In a combat robot, the motor controller, a small circuit board and the radio receiver are to lift out together, on four rubber mounts that soften blows of 30 g. With x to the rear and y across from the axle's middle, the mounts' M6 studs stand at x -318 and -230, y ±97, and their tops are 15 mm above the floor. The controller, 1.1 kg and 100 × 160 mm, is centred at x -273, y 0, with M4 threads at x -308 and -258, y ±45. The board's four 4.2 mm press-in standoffs are at x -395 and -349, y -75 and -5. The receiver, 34 × 48 mm, sits at x -375, y 65. Motors end at y ±121; a wall stands at x -140. One tray is enough.

The heavy item settles the balance. The controller's centre at x -273 lies within 1 mm of the middle of the four mounts, so its own part of a blow loads them nearly evenly: 1.1 × 9.81 × 30 = 324 N, about 81 N each. Board and receiver are light and can sit on the part that overhangs forward.

A flat plate of 190 × 224 mm covers all three and stays 9 mm clear of each motor. In 3 mm 6061-T6 it weighs 0.19 × 0.224 × 0.003 × 2,700 = 0.34 kg, and it also spreads some of the controller's heat. The mounts carry the plate too: with about 0.05 kg for board and receiver, the whole is 1.49 kg, and a blow makes 1.49 × 9.81 × 30 = 439 N, 110 N a mount on average. Its centre lies at x -285, 11 mm ahead of the mounts' middle, so in a vertical blow each front mount takes about 137 N and each rear one about 82 N.

The outline, with 8 mm corners, and the clearance holes are laser cut: 6.6 mm for the mounts and 4.5 mm for the controller. The standoffs' four 4.2 mm holes are drilled and reamed instead, because a press fit needs a rounder, truer hole than the laser leaves.

The model, in CadQuery:

```python
"""Electronics tray."""

import cadquery as cq

CLEAR = {3: 3.4, 4: 4.5, 5: 5.5, 6: 6.6, 8: 9, 12: 12.5}
TRAY_X, TRAY_L, TRAY_W, TRAY_T, TRAY_R = -310, 190, 224, 3, 8
MOUNTS = [(x, y) for x in (-318, -230) for y in (-97, 97)]
CONTROLLER_X = -273
CONTROLLER_SCREWS = [(x, y) for x in (-35, 15) for y in (-45, 45)]
BOARD_X = -372
BOARD_Y = -40
BOARD_HOLES = [(x, y) for x in (-23, 23) for y in (-35, 35)]
STANDOFF_D = 4.2

STANDOFFS = [(BOARD_X + x, BOARD_Y + y) for x, y in BOARD_HOLES]
TRAY_SCREWS = [(CONTROLLER_X + x, y) for x, y in CONTROLLER_SCREWS]

tray = (
    cq.Workplane("XY")
    .center(TRAY_X, 0)
    .rect(TRAY_L, TRAY_W)
    .extrude(TRAY_T)
    .edges("|Z")
    .fillet(TRAY_R)
)

for points, diameter in (
    (MOUNTS, CLEAR[6]),
    (TRAY_SCREWS, CLEAR[4]),
    (STANDOFFS, STANDOFF_D),
):
    holes = cq.Workplane("XY").pushPoints(points).circle(diameter / 2).extrude(TRAY_T)
    tray = tray.cut(holes)

result = tray
```
